A robot's nose shows a short row of blue light points on its left side, high in a dark window. This part is the lens that makes them. Coordinates: x to the robot's left, −y forward, z up from the floor.

- It fills the top of an opening in the front cover, whose upper edge passes through (x, z) = (148, 168), (218, 160) and (268, 146).
- The cover's outer surface at z = 142 passes through (x, y) = (133, −344), (189, −321), (234, −286) and (265, −250). At z = 157 it lies 3 to 5 mm further forward.
- Behind is a window whose front face is 3.15 mm under that surface. A 6.4 mm slot in it, centred 5 to 7 mm below the opening's edge and running from x = 157 to 249, lets through light from a blue LED tape.
- The lens must not stand more than 2 mm proud.
- Wiped with disinfectant; no load. 100 a year.

The lens curves in two directions and must pass light, and there are only 100 a year, so I print it in translucent blue resin. A mould for so small a run would cost more than the parts.

It is a strip 9.4 mm high that hangs along the opening's upper edge with 0.6 mm of clearance, which covers all but a sliver of the slot behind it. Its face lies 0.5 mm under the cover's surface. Its back is 3 mm under, which leaves 0.15 mm for glue on the window. That makes the wall 2.5 mm.

The LED tape alone would show as a band. Twelve domes of 2 mm radius, 8 mm apart as seen from the front, break it into points. Along the strip, which curves back, that is 9 to 12 mm. They stand 1.5 mm proud of the cover, inside the limit, and are round enough to wipe.

The slot's length sets the row. It starts 11 mm along its arc, so the end domes are centred at x = 159 and 246, in front of the slot. With a start at 6 mm and a pitch of 9 mm they would be centred at x = 154 and 251, wholly beyond the slot's ends at 157 and 249, and would stay dim.

The model, in CadQuery:

```python
"""Left lamp."""

import cadquery as cq

AXLE_Z = 200
WALL = 3
STATIONS, STATIONS_WIDTH = (0, 70, 135, 190, 236, 268, 284), 285
FLANK = ((0, 13), (2, 62))  # the flank runs on from the edge: (outward, toward the axle)
CHIN_NET = (
    (268, (-340, 2), (-338, 2), (-332, 2), (-317, 2), (-278, 3), (-218, 4), (-182, 6)),
    (276, (-364, 24), (-361, 24), (-352, 24), (-337, 24), (-301, 24), (-244, 26), (-196, 30)),
    (281, (-367, 41), (-364, 41), (-354, 40), (-335, 39), (-298, 42), (-247, 52), (-207, 65)),
    (283, (-372, 58), (-369, 58), (-356, 56), (-334, 55), (-297, 59), (-252, 77), (-214, 102)),
    (284, (-372, 68), (-369, 68), (-356, 66), (-334, 65), (-296, 70), (-251, 88), (-217, 115)),
    (285, (-358, 79), (-355, 79), (-341, 79), (-317, 80), (-281, 87), (-243, 104), (-220, 127)),
    (285, (-358, 121), (-355, 121), (-342, 121), (-319, 121), (-283, 125), (-244, 133), (-224, 142)),
    (285, (-364, 166), (-361, 165), (-348, 164), (-326, 162), (-290, 159), (-248, 157), (-227, 156)),
    (285, (-386, 182), (-383, 182), (-369, 180), (-343, 177), (-302, 172), (-255, 168), (-230, 167)),
    (285, (-390, 200), (-387, 199), (-373, 198), (-347, 193), (-303, 188), (-255, 183), (-230, 181)),
    (284, (-387, 220), (-384, 219), (-370, 217), (-344, 213), (-300, 207), (-253, 202), (-229, 200)),
)
BAND_TOP = ((0, 174), (148, 168), (218, 160), (268, 146))  # (x, z) of the sensor band's opening
BAND_FOOT = ((254, 120), (226, 101), (190, 92), (150, 88), (0, 85))
WINDOW_ROWS = (2.5, 9.25)
WINDOW_ACROSS = 6.25
LAMP_FROM = 146
LAMP_H = 10
LAMP_LEDS = 12
LAMP_PITCH = 8  # keeps the end domes in front of the window's slot


def faired(points, t):
    """The point at t on the cubic B-spline of these control points."""
    i = max(0, min(int(t), len(points) - 2))
    s, b, c = t - i, points[i], points[i + 1]
    a = points[i - 1] if i else [2 * p - q for p, q in zip(b, c)]
    d = points[i + 2] if i + 2 < len(points) else [2 * q - p for p, q in zip(b, c)]
    weights = ((1 - s) ** 3, 3 * s**3 - 6 * s**2 + 4, 1 + 3 * s + 3 * s**2 - 3 * s**3, s**3)
    return [sum(w * v for w, v in zip(weights, values)) / 6 for values in zip(a, b, c, d)]


def net_columns(net):
    rows = []
    for width, *spots in net:
        half = [cq.Vector(x * width / STATIONS_WIDTH, y, z) for x, (y, z) in zip(STATIONS, spots)]
        edge = half[-1]
        inward = cq.Vector(0, -edge.y, min(AXLE_Z - edge.z, 0)).normalized()
        half += [cq.Vector(width + out, edge.y, edge.z) + inward * run for out, run in FLANK]
        rows.append([(-p.x, p.y, p.z) for p in half[:0:-1]] + [p.toTuple() for p in half])
    return list(zip(*rows))


def skin(net, depth, rows, across):
    """The skin between two rows of a net, so many stations to each side, at a depth under the outside."""
    columns, grid, step = net_columns(net), [], 0.01
    for i in range(round((rows[1] - rows[0]) * 4) + 1):
        lines = [[faired(column, rows[0] + i / 4 + d) for column in columns] for d in (0, -step, step)]
        grid.append([])
        for j in range(round(across * 8) + 1):
            u = 8 - across + j / 4
            here, left, right, behind, ahead = (
                cq.Vector(*faired(lines[k], u + d))
                for k, d in ((0, 0), (0, -step), (0, step), (1, 0), (2, 0))
            )
            grid[-1].append(here - (right - left).cross(ahead - behind).normalized() * depth)
    return cq.Face.makeSplineApprox(grid, tol=0.03, minDeg=3)


def panel(net, outer, inner, rows, across):
    """The wall between two depths under the skin."""
    a, b = skin(net, outer, rows, across), skin(net, inner, rows, across)
    sides = [cq.Face.makeRuledSurface(p, q) for p, q in zip(a.Edges(), b.Edges())]
    return cq.Solid.makeSolid(cq.Shell.makeShell([a, b, *sides])).fix()


def band_opening():
    """The smile in the chin, seen from the front."""
    half = [*BAND_TOP[1:], *BAND_FOOT]
    points = half + [(-x, z) for x, z in half[-2::-1]] + [BAND_TOP[0], BAND_TOP[1]]
    front = cq.Workplane("XZ").moveTo(*points[0])
    for middle, end in zip(points[1::2], points[2::2]):
        front = front.threePointArc(middle, end)
    front = front.close()
    return front.val().fillet2D(4.2, front.vertices("<X or >X").vals())


def under_brow(drop, start):
    """The strip of the band that lies within `drop` of its upper edge, outboard of `start`."""
    band = cq.Workplane("XZ").newObject(band_opening().offset2D(-0.6)).toPending().extrude(400)
    first, middle, last = [(x, z - drop) for x, z in BAND_TOP[1:]]
    brow = (
        cq.Workplane("XZ")
        .moveTo(*first)
        .threePointArc(middle, last)
        .lineTo(BAND_TOP[3][0], BAND_TOP[0][1])
        .lineTo(start, BAND_TOP[1][1] + 2)
        .close()
        .extrude(400)
    )
    return band.intersect(brow)


def make_left_lamp():
    wall = panel(CHIN_NET, 0.5, WALL, WINDOW_ROWS, WINDOW_ACROSS)
    lamp = cq.Workplane(obj=wall).intersect(under_brow(LAMP_H, LAMP_FROM - 3))
    row = cq.Edge.makeThreePointArc(*[cq.Vector(x, 0, z - LAMP_H / 2 - 0.3) for x, z in BAND_TOP[1:]])
    dome = cq.Workplane("XY").sphere(2).rotate((0, 0, 0), (0, 1, 0), 90)
    for k in range(LAMP_LEDS):
        start = row.positionAt((11 + k * LAMP_PITCH) / row.Length())
        through = cq.Edge.makeLine(start, start + cq.Vector(0, -400, 0)).intersect(wall)
        spot = min((v.Center() for v in through.Vertices()), key=lambda p: p.y)  # on the outer skin
        lamp = lamp.union(dome.translate(spot))
    return lamp


result = make_left_lamp()
```
